- A battery pack must slide in under a cross tube that is in its way. The tube will be notched from below to suit this part, which restores its strength.
- Tube: 30 mm wide, 50 deep, 2 mm wall, with a 4 mm roof plate welded on top.
- Datum: the tube's underside, at its middle.
- The pack reaches 138 mm to each side and up to 15 mm above the datum.
- The compartment's side plates stand 195 mm to each side.
- Load: 890 N m of bending in the tube, with its underside in compression.
- Dry but unheated space. 25 a year.

Notching removes the tube's lower flange, so this strip becomes the new one, higher up. Its flat underside lies 20 mm above the datum and reaches 140 mm each way, which clears the pack by 5 mm in height.

The strip's middle is then 30 mm below the roof plate's. The bending becomes 890 / 0.030 = 30 kN of compression. A strip 30 mm wide and 4 mm thick carries it at 247 MPa, 0.7 of the yield of S355; 3 mm would reach 0.91.

Both ends slope down at 30 degrees to the tube's underside, so the force turns gently into the full section. They end within 183 mm of the middle, inside the side plates. The strip is as wide as the tube, so its long edges weld to both tube walls. It is laser-cut and folded twice, with a 4 mm inside radius.

The model, in build123d:

```python
"""Notch strip. It closes the notch; with it and the roof, the tube is as strong there as elsewhere."""

import math
from build123d import *

TOP_W = 30
TOP_H = 50
NOTCH_H, NOTCH_HALF, NOTCH_RAMP, NOTCH_T = 20, 140, 30, 4  # in the rear top tube: headroom for the batteries


def bent_section(line, t, r):
    """A sheet of thickness t about a centre line of (x, z) corners, bent to the inside radius r."""
    with BuildSketch(Plane.XZ) as section:
        with BuildLine():
            FilletPolyline(*line, radius=r + t / 2)
        trace(line_width=t)
    return section.sketch


def notch_line(lift):
    """Corners of the notch, so far above the underside of its strip: along the tube, and up from the tube's middle."""
    ramp = math.radians(NOTCH_RAMP)
    top = (NOTCH_HALF + lift * math.tan(ramp / 2), NOTCH_H - TOP_H / 2 + lift)
    drop = NOTCH_H + NOTCH_T + (NOTCH_T - lift) * (math.cos(ramp) - 1)
    foot = (top[0] + drop / math.tan(ramp), top[1] - drop)
    return [(-foot[0], foot[1]), (-top[0], top[1]), top, foot]


NOTCH_LINE = notch_line(NOTCH_T / 2)

with BuildPart() as strip:
    extrude(bent_section(NOTCH_LINE, NOTCH_T, NOTCH_T), TOP_W / 2, both=True)

result = strip.part
```
